One long side of a Pilates reformer's frame. Positions are from the foot end and the lower edge, in mm.

1. End boards, 30 thick and 145 deep, meet it flush at both corners; their outer faces are 2,286 apart.
2. L-shaped legs, 30 thick, stand under its first and last 124.
3. On the inner face: a track with 5 mm screws 37 up, every 200 from 400 to 2,200; a rack with 5 mm screws 29 up, at 92, 162, 232 and 302; a footbar plate with 6 mm screws at (70, 73), (135, 73), (135, 95), (240, 77) and (254, 123).
4. Threads that bear repeated use: M8 for stops at 426, 496, 566, 636 and 2,050, 35.4 up; M10 for the footbar pivot at (261, 101). Track and plate lie flat over them.
5. 670 N on the track, anywhere.
6. Humid studio; no fastening or end grain visible outside. 400 a year.

The board is a beam, a screw ground and a visible face at once, so I make it of lacquered beech, 145 x 30 mm, with the grain along it. At mid-span 670 N gives about 3 MPa and 1.3 mm of bend.

Mitred ends hide the end grain. Four 10 mm dowels cross each mitre, 21 mm in from the outer face. At the middle of the mitre their 20.5 mm holes would break through that face; here 3 mm of wood remains. The leg dowels start 58 mm from the end, clear of the corner dowels.

The wood screws get pilot holes 25 mm deep. The M8 and M10 threads are T-nuts, with recesses that sink their flanges flush under the track and plate. The deepest of these holes is 16.2 mm, so the outside stays whole. The upper edges are rounded to 5 mm for hands and the lower ones to 2 mm.

CAD program (CadQuery, mm):

```python
"""Far side board. x is from the foot end and z from the floor; the lower edge is at z = 223."""

import cadquery as cq

SIDES = 1, -1
PLATE = 6.35
PILOT = {3.5: 2.5, 4: 2.8, 4.8: 3.4, 5: 3.5, 5.5: 3.9, 6: 4.2}  # pilot hole in hardwood by screw size
T_NUT = {8: (10, 11, 22, 1.5), 10: (12, 13, 25, 1.7)}  # DIN 1624: barrel, its length, flange, its thickness
LENGTH = 2286
HEIGHT = 368
BOARD, DEPTH, EDGE_R, LOW_R = 30, 145, 5, 2
LEG_H = HEIGHT - DEPTH
DOWEL, MITRE_DOWEL, LEG_DOWEL, MITRE_AT = 10, 40, 60, 21
FRAME_DOWELS = [LEG_H + 20 + 35 * i for i in range(4)]
TOP_DOWELS = (58, 100)
TRACK_Z = 227
RUN_Z = TRACK_Z + PLATE
TRACK_SCREWS = [(400 + 200 * i, 260) for i in range(10)]  # low, so that the carriage's side wheels roll on the track above the heads
WHEEL = 50
AXLE_Z = RUN_Z + WHEEL / 2
GEAR_PITCH, GEARS = 70, range(4)
STOP_X = 426
END_X = 2050
STOP_HOLES = [(STOP_X + GEAR_PITCH * i, AXLE_Z) for i in GEARS] + [(END_X, AXLE_Z)]
GEAR_X = 130
GEAR_Z = 252
RACK_SCREWS = [(GEAR_X - 38 + GEAR_PITCH * i, GEAR_Z) for i in GEARS]
PIVOT = (261, 324)
SIDE_PLATE_SCREWS = [(70, 296), (135, 296), (135, 318), (240, 300), (254, 346)]


def holes(part, plane, points, d, depth):
    """Holes into the part, from that plane against its normal."""
    return part.cut(cq.Workplane(plane).pushPoints(points).circle(d / 2).extrude(-depth))


def frame_board(length):
    """A mitred board about x = 0 with its dowel holes; the inner face is y = 0."""
    half = length / 2
    base = cq.Workplane("XY", origin=(0, 0, LEG_H))
    board = (
        base.box(length, BOARD, DEPTH, centered=(True, False, False))
        .edges("(|X and >Z) or (|Z and >Y)")
        .fillet(EDGE_R)
    )
    low_edges = (
        base.box(2 * length, BOARD, 2 * DEPTH, centered=(True, False, False))
        .edges("|X and <Z")
        .fillet(LOW_R)
    )
    mitres = (
        base.polyline([(BOARD - half, 0), (half - BOARD, 0), (half, BOARD), (-half, BOARD)])
        .close()
        .extrude(DEPTH)
    )
    board = board.intersect(low_edges).intersect(mitres)
    for s in SIDES:
        mitre = cq.Plane(
            origin=(s * (half - MITRE_AT), BOARD - MITRE_AT, 0), xDir=(0, 0, 1), normal=(s, -1, 0)
        )
        board = holes(board, mitre, [(z, 0) for z in FRAME_DOWELS], DOWEL, MITRE_DOWEL / 2 + 0.5)
    leg_dowels = (
        base.pushPoints([(s * (half - x), BOARD / 2) for x in TOP_DOWELS for s in SIDES])
        .circle(DOWEL / 2)
        .extrude(LEG_DOWEL / 2 + 1)
    )
    return board.cut(leg_dowels)


board = frame_board(LENGTH).translate((LENGTH / 2, 0, 0))
board = holes(board, "XZ", TRACK_SCREWS + RACK_SCREWS, PILOT[5], 25)
board = holes(board, "XZ", SIDE_PLATE_SCREWS, PILOT[6], 25)
for size, points in ((8, STOP_HOLES), (10, [PIVOT])):  # T-nuts, sunk flush behind the track and the side plate
    barrel, length, flange, t = T_NUT[size]
    board = holes(board, "XZ", points, barrel, t + length + 1.5)
    board = holes(board, "XZ", points, flange + 0.5, t)

result = board
```
